Please design the piston that gathers three nested compression springs onto the pull rod of a robot's balancer. Take the outer spring's end face as zero, forward being toward the springs.

- Springs, outside/inside diameter: 208/168, 160/130 and 122/100 mm. The middle one ends at +10, the inner one at +20.
- Rod: 40 mm diameter, its end face at +10, tapped M20. An M20 × 55 cap screw (head 30 across, 20 high) enters from behind.
- The surrounding shell has a 216 bore. Its cap lies at -34.

The springs push back with up to 11, 6 and 2.5 kN, and the piston travels 218 mm. It works in a closed shell. Each spring must stay centred. We need 150 a year.

The piston has to centre three springs and pass about 19.5 kN to one screw. A stepped disc does both, and every surface is round, so it is turned from a sawn disc of C45 and blackened.

The flange is 208 across, as wide as the outer spring, and clears the shell by 4 all round. It is 20 thick. Three steps of 166, 128 and 98, each 10 high, stand 1 mm inside their springs. The faces of the first two steps are also the seats of the middle and inner springs.

A 40 socket, 20 deep, centres the rod. The web behind it is 20 thick and carries 19,500 / (π × 30 × 20) = 10 MPa in shear round the screw's head. A 33 counterbore, 10 deep, takes half of the screw's head. The other half stands out behind and still clears the cap by 4.

The model, in CadQuery:

```python
"""Spring piston. Its axis is z, forward is +z; the outer spring's end face, the brief's zero, lies at z = -170."""

import cadquery as cq

ROD_D = 40
ROD_BACK = -160
PISTON_Z = -170
PISTON_T = 20
PISTON_SINK_D = 33
SEAT_STEP = 10
SPRINGS = {"Outer": (20, 208, 9.5), "Middle": (15, 160, 12), "Inner": (11, 122, 15)}  # wire, outside, working coils
CLEARANCE = {3: 3.4, 4: 4.5, 5: 5.5, 6: 6.6, 8: 9, 10: 11, 12: 13.5, 16: 17.5, 20: 22}
CHAMFER = 0.5


def cylinder(d, z0, z1):
    """A cylinder about z, from z0 up to z1."""
    return cq.Workplane("XY", origin=(0, 0, z0)).circle(d / 2).extrude(z1 - z0)


back = PISTON_Z - PISTON_T
front = PISTON_Z + 3 * SEAT_STEP

# The disc, and on it a stepped seat inside each spring
piston = cylinder(SPRINGS["Outer"][1], back, PISTON_Z)
for k, (wire, d, _) in enumerate(SPRINGS.values()):
    z = PISTON_Z + k * SEAT_STEP
    seat = cylinder(d - 2 * wire - 2, z, z + SEAT_STEP)
    piston = piston.faces(">Z").edges().chamfer(CHAMFER).union(seat)

# The screw's sink and clearance hole, and the rod's seat
piston = (
    piston
    .cut(cylinder(CLEARANCE[20], back, ROD_BACK))
    .cut(cylinder(PISTON_SINK_D, back, ROD_BACK - PISTON_T))
    .cut(cylinder(ROD_D, ROD_BACK, front))
)

# Both ends of the clearance hole, then the rims of both end faces
piston = piston.edges("%CIRCLE").edges(cq.selectors.RadiusNthSelector(0)).chamfer(CHAMFER)
piston = piston.faces("<Z or >Z").edges().chamfer(CHAMFER)

result = piston
```
